- Joins a removable IV filter to the soft line that runs to the patient.
- Datum: the hub's mouth, with everything on one axis.
- Filter side: a male luer cone, tip Ø3.925 to 4.000, 6% taper, enters 4.4 to 6.8 mm. Round it is a lock with a two-start thread, pitch 2.5, crest 7.0, root 8.0.
- ISO 80369-7 asks for a mouth of 4.243 to 4.343, a cone 7.5 mm deep or more, a barrel of 6.73 at most and lugs 7.8 across.
- Line side: plasticised PVC tube, Ø2.7 with 1.2 bore, fixed for good.
- Pull: 35 N on the lock, 15 N on the tube.
- Carries infusions at 3.1 bar; little liquid should be held.
- 1,000,000 a year.

Clear ABS is chosen because it solvent bonds to PVC and is rigid enough for a luer cone. It is injection moulded along its axis, with the cone's pin and the socket's pin meeting in the bore.

The cone is Ø4.30 at the mouth and 7.8 mm deep, so a tip 6.8 mm in still doesn't bottom. Behind it a funnel narrows to the bore and saves liquid.

Two lugs, 3 mm wide, overlap the thread by 0.4 mm: 35 / (2 × 3 × 0.4) = 15 MPa of bearing. The Ø6.2 barrel clears the thread's crests by 0.4 mm a side.

The tube's socket is 7 mm deep and narrows from 2.8 to 2.62, so the wet tube wedges while the solvent sets. At 15 N the bond carries 0.25 MPa. The outside steps down along the hub to follow the bore.

The part in build123d (millimetres):

```python
"""Hub. Female luer lock with a tube socket."""

from math import radians, tan
from build123d import *

EDGE_R = 0.3
TAPER = 0.06
MOUTH_D = 4.3
FEMALE_DEPTH = 7.8
ENTRY_L, ENTRY_W = 0.5, 0.25  # lead-in of the female mouths
LUG_D, LUG_W, LUG_T = 7.8, 3, 1.2
LUG_ROOT_R, LUG_FLANK = 3, 25  # the bearing flank is the thread's
BORE_D, TIP_BORE_D = 1.6, 1.8
SOCKET_D, SOCKET_FLOOR_D, SOCKET_DEPTH, LEAD_IN = 2.8, 2.62, 7, 0.3  # tapered, so that the wet tube wedges in it
SOCKET_OUT_D = 4.6
HUB_L = 19.8
HUB_SHOULDER = 0.6
HUB_STEPS = [(6.2, 6, 8.7), (5.2, 5.1, 11.5), (SOCKET_OUT_D + 0.15, SOCKET_OUT_D, HUB_L)]  # diameters from and to, end


def female_r(depth):
    """Radius of a female cone, so far from its mouth."""
    return (MOUTH_D - TAPER * depth) / 2


def female(depth):
    """Half section of a female cone, as (radius, depth), from that depth out to its lead-in."""
    return [(female_r(depth), depth), (female_r(ENTRY_L), ENTRY_L), (female_r(0) + ENTRY_W, 0)]


def socket(end):
    """Half section of a tube socket, from its mouth at that end down to the bore."""
    r, floor = SOCKET_D / 2, end - SOCKET_DEPTH
    return [(r + LEAD_IN, end), (r, end - LEAD_IN), (SOCKET_FLOOR_D / 2, floor), (BORE_D / 2, floor)]


def corners(sketch, *points):
    return [sketch.vertices().sort_by_distance(p)[0] for p in points]


def make_lugs():
    """The two lugs of a female luer lock."""
    with BuildPart() as lugs:
        with BuildSketch(Plane.XZ):
            crest = LUG_T - (LUG_D / 2 - LUG_ROOT_R) * tan(radians(LUG_FLANK))
            Polygon((0, 0), (LUG_D / 2, 0), (LUG_D / 2, crest), (LUG_ROOT_R, LUG_T), (0, LUG_T), align=None)
        revolve(axis=Axis.Z)
        Box(LUG_W, 2 * LUG_D, LUG_D, mode=Mode.INTERSECT)
    return lugs.part


outside, start = [], 0
for first, last, end in HUB_STEPS:
    outside += [(first / 2, start), (last / 2, end)]
    start = end + HUB_SHOULDER
with BuildPart() as hub:
    with BuildSketch(Plane.XZ) as barrel:
        Polygon((0, 0), *outside, (0, HUB_L), align=None)
        fillet(corners(barrel, *outside[1:]), EDGE_R)
    revolve(axis=Axis.Z)
    add(make_lugs())
    with BuildSketch(Plane.XZ):
        funnel = (TIP_BORE_D / 2, HUB_L - SOCKET_DEPTH - 1)
        Polygon((0, 0), (0, HUB_L), *socket(HUB_L), funnel, *female(FEMALE_DEPTH), align=None)
    revolve(axis=Axis.Z, mode=Mode.SUBTRACT)

result = hub.part
```
